Three wooden plates, each 3 mm thick, form the base of a hand-held claw. Six of these parts stand around the central bore. They tie the plates together and guide a sliding hub plate.

Heights are from the upper face of the top plate, radii from the centre line.

- Plate mid-planes: −1.5, −13.5 and −24.5 mm.
- Each plate has a 28.5 mm radius bore with 3 mm wide seats cut out to radius 30 mm.
- Plywood sold as 3 mm measures 2.7 to 3.3 mm. Each batch is measured, and plates and ribs are drawn to its thickness.
- The hub plate is 3 mm thick. Its corners run at radius 25.2 mm, and its underside travels from −30 to −4 mm.
- The hub must slide freely, with no more than about 0.5 mm of side play.
- An off-centre squeeze pushes one corner outward with 30 N.
- Fitted by hand from inside the bore, without glue, and must stay put.

Yearly need: 9,000.

The part has to grip three plates and offer one straight running edge. A comb does both, and it can be laser-cut from 3 mm plywood to fit the 3 mm seats.

The back stands at radius 25.7 mm, 0.5 mm from the hub's corners. Three notches open outward and are 4 mm deep, from radius 34 to 30 mm, so the rib is pushed outward onto all three plates at once. Each notch has a lead-in, and its walls rise to crests 0.3 mm tight, which hold without glue.

The rib is 41 mm long. Its lower end reaches −33.5 mm with a 3.5 mm corner radius, so the back is still straight at −30 mm, where the hub's travel ends. The upper end stands 7.5 mm above the top plate and leaves wood beyond the last notch.

Behind the notches 4.3 mm remains. With the hub 4 mm below the lowest plate's middle, the stress is 30 × 4/(3 × 4.3²/6) = 13 MPa, modest for plywood.

The model, in OpenSCAD:

```openscad
// Guide rib. A comb that holds the three base plates together; the hub plate runs along its back.

$fn = 96;

SHEET = 3;  // measured for each batch and set here
GRIP = 0.3;  // how much narrower than the sheet a notch is between its crests
PLAY = 0.3;  // between pieces that slide
LEAD = 0.6;  // lead-in on the notches
BLEND_R = 3.5;
DISC_Z = -SHEET;
STAR_Z = -15;
RING_Z = -26;
RIB_SEAT_R = 30;
RIB_OUT_R = 34;
RIB_END = 7.5;
HEAD_FLATS = 44;
RIB_IN_R = HEAD_FLATS / 2 / cos(30) + PLAY;  // the hub plate's rounded corners run along it
eps = 0.01;

// A closed outline from its right half, which is given from bottom to top.
function mirrored(half) =
    concat(half, [for (i = [len(half) - 1 : -1 : 0]) [-half[i][0], half[i][1]]]);

module block(x0, x1, y0, y1) {
    translate([x0, y0]) square([x1 - x0, y1 - y0]);
}

// Opens at the origin with a lead-in, and runs along +y; each wall rises to a crest.
module notch(width, depth, grip) {
    polygon(mirrored([
        [(width + LEAD) / 2, -eps],
        [(width + LEAD) / 2, 0],
        [width / 2, LEAD],
        [(width - grip) / 2, (LEAD + depth) / 2],
        [width / 2, depth]
    ]));
}

module outline() {
    difference() {
        offset(r = BLEND_R) offset(delta = -BLEND_R)
            block(RIB_IN_R, RIB_OUT_R, RING_Z - RIB_END, RIB_END);
        for (z = [DISC_Z, STAR_Z, RING_Z])
            translate([RIB_OUT_R, z + SHEET / 2])
                rotate(90) notch(SHEET, RIB_OUT_R - RIB_SEAT_R, GRIP);
    }
}

module rib() {
    linear_extrude(height = SHEET) outline();
}

rib();
```
